The outermost layer of a camera-based touch pad meets the gripped object, and a camera watches its movement from inside through clear gel.

Datum: the pad frame's front face, the finger's centreline, and its foot at z = 0.
- Frame: 20.6 mm wide from z = 17 to 40, narrowing to 12.4 mm at z = 8.5, with a 0.15 mm gap to the finger around it
- Fingernail notch in the finger's front, to lift the frame by its foot: 11 mm wide, 2.2 mm deep, open from z = 6.9 up to the frame
- Silicone gel: 15 × 19 mm, centred at z = 28.5, standing 0.5 mm above the frame. Its face has a reflective film, with 8 × 9 bare pits, 0.6 mm wide and 0.2 deep, at 1.8 mm pitch
- The camera must see the pits as dark dots that follow shear
- A 3 mm screw head at z = 11 must stay reachable
- Keep daylight and dust out
- Grip force 10 N, up to 30 N briefly and 40 N in a knock; the face may stand at most 1.2 mm above the frame
- 600 a year

Shear must pass from the object to the gel without slip, so the skin is silicone pressed directly over the filmed gel and the primed frame. Black silicone blocks daylight. It also flows into the gel's pits, so the markers form in the same step and need no printing.

It is 0.5 mm thick over the gel, thin enough to pass on fine shapes, and 1 mm over the frame, which keeps the front flat. Below z = 17 it thins to 0.5 mm at the foot.

The edge reaches 0.3 mm past the frame and covers the 0.15 mm gap to the finger, except at the fingernail notch. Its sides taper by 20°, which helps it leave the mould. A 3.5 mm hole leaves the screw open.

At the notch this edge alone would end at z = 8.2, and the 1.3 mm of notch below it would lead daylight and dust in behind the frame. So the foot has a flap 12 mm wide and 0.5 mm thick, down to z = 6.5. It laps onto the finger by 0.5 mm at each side of the notch and 0.4 mm below it, and isn't bonded there, so a fingernail can lift it.

The face has 10 × 10 dimples for grip, 0.6 mm wide at 1.8 mm pitch. They are only 0.15 mm deep, so 0.35 mm of skin remains over the gel.

CAD program (build123d, mm):

```python
"""Skin. A black cap over gel and frame that keeps daylight and dirt out; its lip covers the gap to the finger, and a flap at its foot covers the fingernail notch."""

from build123d import *

FRAME_W = 20.6
FRAME_FOOT_W = 12.4
FRAME_ZS = (8.5, 17, 40)
FRAME_T = 3.4
FRAME_R = 1.6
FRAME_SCREW_Z = 11
PAD_PROUD, SKIN_FOOT_T, SKIN_LIP, SKIN_TAPER, SKIN_HOLE_D = 1, 0.5, 0.3, 20, 3.5
SKIN_FLAP_W, SKIN_FLAP_ZS = 12, (6.5, 9)  # the flap's upper end lies within the foot
PAD_W = 16
PAD_ZS = (18.5, 38.5)
PAD_LEDGE = 0.5
SKIN_T, WINDOW_T = 0.5, 2.5
DOTS, DOT_PITCH, DOT_D, DOT_DEPTH, DOTS_Z = 10, 1.8, 0.6, 0.15, 28.7
MARKERS, MARKER_DEPTH = (8, 9), 0.2
VIEW_ZS = (21.5, 37)
WINDOW_X = FRAME_T - WINDOW_T
GEL_T = WINDOW_X + PAD_PROUD - SKIN_T
PAD_Z, PAD_H = sum(PAD_ZS) / 2, PAD_ZS[1] - PAD_ZS[0]
VIEW_Z = sum(VIEW_ZS) / 2
HIGH = (Align.CENTER, Align.CENTER, Align.MAX)


def frame_outline(grow=0.0):
    """The pad frame seen from the front: x across the finger, y up it."""
    foot, knee, top = FRAME_ZS
    with BuildSketch() as outline:
        Polygon((-FRAME_FOOT_W / 2, foot), (FRAME_FOOT_W / 2, foot), (FRAME_W / 2, knee), (FRAME_W / 2, top), (-FRAME_W / 2, top), (-FRAME_W / 2, knee), align=None)
        fillet(outline.vertices(), FRAME_R)
        if grow:
            offset(amount=grow)
    return outline.sketch


def pad_outline(grow=0.0):
    """The window seen from the front."""
    with BuildSketch() as outline, Locations((0, PAD_Z)):
        RectangleRounded(PAD_W + 2 * grow, PAD_H + 2 * grow, FRAME_R)
    return outline.sketch


def make_gel():
    """Cast on the window, in the frame, whose face is z = 0. A reflective film is rolled onto its flat face and leaves the pits bare;
    the skin fills them, and the camera sees black dots that move with shear. The film isn't drawn"""
    with BuildPart() as gel:
        extrude(Pos(0, 0, -WINDOW_X) * pad_outline(-PAD_LEDGE), GEL_T, dir=(0, 0, 1))
        with Locations((0, VIEW_Z, GEL_T - WINDOW_X)), GridLocations(DOT_PITCH, DOT_PITCH, *MARKERS):
            Cone(DOT_D / 2 - MARKER_DEPTH / 2, DOT_D / 2, MARKER_DEPTH, align=HIGH, mode=Mode.SUBTRACT)
    return gel.part


foot, knee, _ = FRAME_ZS
with BuildPart() as skin:
    extrude(frame_outline(SKIN_LIP), PAD_PROUD, dir=(0, 0, 1), taper=SKIN_TAPER)
    split(bisect_by=Plane((0, knee, PAD_PROUD), z_dir=(0, SKIN_FOOT_T - PAD_PROUD, knee - foot)), keep=Keep.BOTTOM)  # it thins toward the foot
    with BuildSketch(), Locations((0, SKIN_FLAP_ZS[0])):  # flap over the fingernail notch
        Rectangle(SKIN_FLAP_W, SKIN_FLAP_ZS[1] - SKIN_FLAP_ZS[0], align=(Align.CENTER, Align.MIN))
    extrude(amount=SKIN_FOOT_T, taper=SKIN_TAPER)
    add(make_gel(), mode=Mode.SUBTRACT)
    with Locations((0, FRAME_SCREW_Z)):
        Hole(SKIN_HOLE_D / 2)
    with Locations((0, DOTS_Z, PAD_PROUD)), GridLocations(DOT_PITCH, DOT_PITCH, DOTS, DOTS):  # dimples for grip
        Cone(DOT_D / 2 - DOT_DEPTH, DOT_D / 2, DOT_DEPTH, align=HIGH, mode=Mode.SUBTRACT)

result = skin.part
```
